The pump motor of a pool robot hangs inside a dry box, and this part holds it to the box's cover. 30,000 a year.

Datum: the motor's shaft axis, on its face, in mm. The motor is 57 across and weighs 0.85 kg. Its face has a pilot 20 across and 4 high, and four M4 threads on a circle of 38, at 45 degrees to the box's length. An aluminium seal housing with a 48 mm flange lies on the far side of your part. It centres on the same pilot, needs at least 1.5 of its height, and is held by the motor's own screws. The cover has four plastic posts at (±30, ±24), for 3.5 mm screws. The box leaves 63 across its width.

Peak torque is 0.42 N m. The motor loses 27 W, which must pass through your part into the housing. The air around it is at 65 °C.

Heat decides the material. Under the housing's flange there are about 1,400 mm² of contact. Through 2 mm of steel, 27 W costs 27 x 0.002 / (50 x 0.0014) = 0.8 K; through plastic it would be over 100 K. The box is dry, so galvanised sheet is enough.

The thickness follows from the pilot. Of its 4 mm the plate uses 2 and leaves 2 for the seal housing, so both centre on the motor itself.

The plate is 72 x 60 mm with 5 mm corners, which clears the box's 63 mm and leaves 6 mm from the post holes' centres to the edges. The middle hole is 20.2 mm, close on the pilot. The motor's holes are 4.5 mm, so the pilot does the locating and not the screws. The post holes are 4 mm. It stays flat, and one stroke of a compound die pierces and blanks it.

CAD program (build123d, mm):

```python
"""Pump plate."""

import math
from collections import namedtuple
from build123d import *

SIDES = (1, -1)
Screw = namedtuple("Screw", "d length pilot clear boss head height")
MEDIUM = Screw(3.5, 13, 2.8, 4, 8, 6.6, 2.9)
PUMP_PCD = 38
PUMP_PILOT = 20
PLATE_T, PLATE_SCREW = 2, (30, 24)


def polar(r, degrees):
    return r * math.cos(math.radians(degrees)), r * math.sin(math.radians(degrees))


def four(x, y):
    return [(sx * x, sy * y) for sx in SIDES for sy in SIDES]


def bolt_circle(d):
    return [polar(d / 2, 45 + 90 * k) for k in range(4)]


PUMP_HOLES = bolt_circle(PUMP_PCD)
PLATE_SIZE = (72, 60)

with BuildPart() as plate:
    with BuildSketch():
        RectangleRounded(*PLATE_SIZE, 5)
        Circle(PUMP_PILOT / 2 + 0.1, mode=Mode.SUBTRACT)
        with Locations(*PUMP_HOLES):
            Circle(4.5 / 2, mode=Mode.SUBTRACT)
        with Locations(*four(*PLATE_SCREW)):
            Circle(MEDIUM.clear / 2, mode=Mode.SUBTRACT)
    extrude(amount=PLATE_T)

result = plate.part
```
